Six wires leave the motor room of our vacuum pump through a drilled hole in the aluminium base, and they need protection from it. Depths run inward from the pad outside. The hole is 13 mm wide and 35 mm deep. It breaks into the room at about 34 mm and leaves a sharp edge; above the room's roof a crescent of its end remains as a stop. The connector closes the outside, and its back lies 4 mm deep. Its six solder cups stand on a 6.6 mm circle, in sleeves 2.3 mm thick that reach 11 mm deep. From there two bundles, 3.3 and 2 mm across, run side by side and bend away in the room.

The part goes in from outside before the connector. It sees 75 V, 0.5 mbar and up to 80 °C, and must not rattle out of place in any mounting direction. Quantity: 3,000 a year.

The wires need an insulating wall along the hole and a smooth lip at its inner edge. A plain tube does both. PTFE insulates, gives off little gas and stands 80 °C easily; the liner is turned from 13 x 10 tube.

The 10 mm bore clears the sleeved cups, which reach 2 × (3.3 + 1.15) = 8.9 mm across, and takes both bundles side by side at 5.3 mm. Outside it measures 12.8 mm, which leaves a wall of 1.4 mm.

It is 30.5 mm long and lies between the hole's end and the connector, so it needs no fastening. The inner end stands about 1 mm past the sharp edge, and its mouth flares to 11.2 mm where the wires bend away. PTFE grows a lot: from 20 to 80 °C the length gains 0.00013 × 30.5 × 60 = 0.24 mm. The 0.5 mm of end play takes that up. A small chamfer outside helps it into the hole.

The model, in FreeCAD:

```python
"""Lead liner. It keeps the solder cups off the wall of the lead hole and the wires off its edge; the hole's end and the connector shut it in.
z = 0 is the flared inner end, 35 mm deep from the pad; z rises outward, towards the connector."""

import FreeCAD as App
import Part
from FreeCAD import Vector

PLUG_HOLE = 13
PLUG_DEPTH = 35
PLUG_BACK = 4
LINER_R, LINER_BORE, LINER_L, LINER_FLARE = PLUG_HOLE / 2 - 0.1, 5, PLUG_DEPTH - PLUG_BACK - 0.5, 0.6
LINER = [(LINER_R - 0.2, 0), (LINER_R, 0.5), (LINER_R, LINER_L)]
LINER_MOUTH = [(LINER_BORE + LINER_FLARE, 0), (LINER_BORE, 2 * LINER_FLARE), (LINER_BORE, LINER_L)]
outline = [*LINER, *LINER_MOUTH[::-1]]

points = [Vector(r, 0, z) for r, z in outline]
profile = Part.Face(Part.makePolygon(points + points[:1]))

result = profile.revolve(Vector(0, 0, 0), Vector(0, 0, 1), 360)
Part.show(result)
```
